Each pole of our 63 A breaker needs a pawl that latches the contacts closed and lets go on a trip. Zero is the mechanism's pivot, breaker on; x runs toward the bimetal, y away from the rail, z across the pole.

- It turns on a 3.4 mm sleeve at x 9.5, y 7.2.
- The cradle lies at z 2.4 to 4.4. Its tooth, radius 10, has its face on y = 0 and pushes toward +y with 13 N. Some 4 degrees of pawl swing must free it.
- As the cradle opens, a ramp of radius 11 on its rim must push the pawl out further.
- A 2 x 4 mm bar at x -4.2, y -6.2 joins four pawls. Poles are threaded over it blind.
- The bimetal, its face at x 13.3 when cold, bends toward +x as it heats and pushes at y -8.5.
- A spring, 3.2 mm outside and 8.6 long, presses toward -x from x 2.6, y -11, z -3.4.

36,000 a year.

Five neighbours act on this piece in different planes, so I mould it in one. The latch overlaps by only half a millimetre and a hot strip touches it. Glass-filled PPS stays stiff when warm and hardly takes up moisture, where nylon would swell.

The notch lies straight below the eye, so the tooth's 13 N passes almost through the sleeve and hardly turns the pawl. Its bite is 0.5 mm at 7.2 mm from the eye: 0.5 / 7.2 = 0.07 rad, or 4 degrees. The ramp later pushes the same nose out by 11 - 9.5 = 1.5 mm, about 12 degrees, which carries the bar along.

The 2 mm web lies in the cradle's plane and passes 8.2 mm below the pivot, clear of it. The bar's socket is 2.2 x 4.2 mm, with a funnel at each end for blind threading. A 3 mm finger stands 1 mm from the cold bimetal. A paddle reaches across to the spring and holds it in a groove 1 mm deep.

The model, in FreeCAD:

```python
"""Trip pawl. Its notch bears on the cradle's tooth in line with its eye. It holds the trip bar in a socket, and has a finger for the bimetal and a paddle for its spring."""

import FreeCAD as App
import Part
from FreeCAD import Vector
from math import atan2, degrees, radians, sin, tan

CASE_RIB = 1.2
CASE_INSIDE = 7.5
WEB_Z = (2.4, 4.4)
KNEE = (9.5, 7.2)
KNEE_SLEEVE = 3.4
TOOTH_R = 10
TOOTH_BITE = 0.5
PAWL_BAY = 8.2
KICK = 1
PIN_PLAY = 0.15
TRIP_BAR, TRIP_BAR_AT, FINGER_D, FINGER_AT = (2, 4), (-4.2, -6.2), 3, (15.8, -8.5)
SOCKET_PLAY, SOCKET_LEAD = 0.2, (0.5, 1)  # the bar in a pawl; the funnel at each end, wide and deep
PADDLE_AT, TRIP_PADDLE = (-7, -11), (1, 5, 5)  # the trip spring's seat on the pawl: its thickness, height and reach
TRIP_SPRING = (3.2, 0.2, 8.6, 10.2, 6)
FILLET = 0.8
DRAFT = 0.5


def span(size, middle=0):
    return middle - size / 2, middle + size / 2


def rectangle(xs, ys, z, inset=0):
    x0, x1 = xs[0] + inset, xs[1] - inset
    y0, y1 = ys[0] + inset, ys[1] - inset
    return Part.makePolygon([Vector(x0, y0, z), Vector(x1, y0, z), Vector(x1, y1, z), Vector(x0, y1, z), Vector(x0, y0, z)])


def block(xs, ys, zs, draft=0):
    """A rectangular pad or pocket between limits, narrowing by the draft from the first height to the second."""
    if not draft:
        return Part.makeBox(xs[1] - xs[0], ys[1] - ys[0], zs[1] - zs[0], Vector(xs[0], ys[0], zs[0]))
    inset = abs(zs[1] - zs[0]) * tan(radians(draft))
    return Part.makeLoft([rectangle(xs, ys, zs[0]), rectangle(xs, ys, zs[1], inset)], True, True)


def rounded(corners, z, r=0):
    """A polygon whose corners have this radius, or their own third number."""
    points = [Vector(corner[0], corner[1], z) for corner in corners]
    bends = []
    for i, (x, y, *own) in enumerate(corners):
        point, radius = points[i], (own or [r])[0]
        if not radius:
            bends.append([point])
            continue
        before = (points[i - 1] - point).normalize()
        after = (points[(i + 1) % len(points)] - point).normalize()
        half = before.getAngle(after) / 2
        length = radius / tan(half)
        inward = (before + after).normalize()
        bends.append([point + before * length, point + inward * (radius / sin(half) - radius), point + after * length])
    edges = []
    for i, bend in enumerate(bends):
        edges.append(Part.LineSegment(bends[i - 1][-1], bend[0]).toShape())
        if len(bend) == 3:
            edges.append(Part.Arc(*bend).toShape())
    return Part.Face(Part.Wire(edges))


(x, y), (thick, high, reach), rest = PADDLE_AT, TRIP_PADDLE, TOOTH_R + 0.03
nose, back = TOOTH_R - TOOTH_BITE, KNEE[0] + 3
web_thick = WEB_Z[1] - WEB_Z[0]
knee = Vector(KNEE[0], KNEE[1], WEB_Z[0])


def socket(more):
    return [span(size + more, at) for size, at in zip(TRIP_BAR, TRIP_BAR_AT)]


web = rounded([(nose, KNEE[1], 0), (nose, 0, 0), (rest, 0, 0), (rest, -KICK, 0), (rest + 2 * KICK, -PAWL_BAY, 3), (x, -PAWL_BAY, 0.5), (x, y - high / 2, 0),
               (FINGER_AT[0] + 1.7, FINGER_AT[1] - 1.7), (FINGER_AT[0] + 1.7, FINGER_AT[1] + 0.6), (back, 0), (back - 0.5, KNEE[1], 0)], WEB_Z[0], 1.5)
web = web.extrude(Vector(0, 0, web_thick))
eye = Part.makeCylinder(KNEE_SLEEVE / 2 + CASE_RIB, web_thick, knee)

paddle = block((x, x + 2 * thick), span(high, y), (WEB_Z[0], -reach), DRAFT)
paddle = paddle.cut(block((x + thick, x + 3 * thick), span(TRIP_SPRING[0] + 0.2, y), (-reach, WEB_Z[0]), DRAFT))

finger_long = 2 * WEB_Z[0]
finger = Part.makeCone(FINGER_D / 2, FINGER_D / 2 - finger_long * tan(radians(DRAFT)), finger_long,
                       Vector(FINGER_AT[0], FINGER_AT[1], WEB_Z[0]), Vector(0, 0, -1))

(x0, x1), (y0, y1) = socket(2 * CASE_RIB)
holder = rounded([(x0, y0), (x1, y0), (x1, y1), (x0, y1)], WEB_Z[0], FILLET)
holder = holder.extrude(Vector(0, 0, CASE_INSIDE - 0.5 - WEB_Z[0]))

pawl = web.multiFuse([eye, paddle, finger, holder]).removeSplitter()

pawl = pawl.cut(block(*socket(SOCKET_PLAY), (0, CASE_INSIDE)))
for mouth, way in ((WEB_Z[0], 1), (CASE_INSIDE - 0.5, -1)):
    pawl = pawl.cut(block(*socket(SOCKET_PLAY + 2 * SOCKET_LEAD[0]), (mouth, mouth + way * SOCKET_LEAD[1]), degrees(atan2(*SOCKET_LEAD))))
pawl = pawl.cut(Part.makeCylinder((KNEE_SLEEVE + PIN_PLAY) / 2, web_thick, knee))

result = pawl.removeSplitter()
Part.show(result)
```
